A facade robot's winch lays its rope evenly by leading it between two long parallel rollers, which travel sideways together. The rollers' axles are fixed at one end only; this part joins their free ends.

- Axles: two, 10 mm in diameter, 21.6 mm between centres, ending in one plane. Each has an M5 thread in its end.
- Rollers: they turn on the axles, and each ends in a plastic flange 17 mm across, 0.5 mm short of the axle's end. The part must keep them from running off.
- Load: the rope pushes one roller sideways with up to 46 N, anywhere along its length.
- Outdoors, wet.
- 30 a year.

The part has to hold two axle ends at their distance and stop two rollers. A flat plate does both. It is laser-cut from 4 mm 6061, tumbled so that no edge is sharp, and anodised against the wet.

Two 5.5 holes, 21.6 apart, take M5 screws into the axles. With both ends joined, the two axles share the rope's side load.

The outline follows from the rollers' flanges. Over both, these measure 21.6 + 17 = 38.6 by 17, so a plate of 40 × 18 covers them fully and gives each a whole face to run against. The corners are rounded by 5 and still cover the flanges. Some 6 mm of metal remains round each hole, ample for 46 N.

The part in CadQuery (millimetres):

```python
"""Wind tie. The origin is the robot's, so the centres of both holes lie at y = 414."""

import cadquery as cq

SIDES = (-1, 1)
CLEAR = {3: 3.4, 4: 4.5, 5: 5.5, 6: 6.6, 8: 9.0}
WIND_ROLLER_D = 18
WIND_GAP = 3.6
WIND_Z = 414
WIND_Y = (WIND_ROLLER_D + WIND_GAP) / 2
PLATE_T = 4

WIND_AXLES = [(s * WIND_Y, 0) for s in SIDES]

result = (
    cq.Workplane("XY", origin=(0, WIND_Z, 0))
    .rect(40, 18)
    .extrude(PLATE_T)
    .edges("|Z")
    .fillet(5)
    .pushPoints(WIND_AXLES)
    .circle(CLEAR[5] / 2)
    .cutThruAll()
)
```
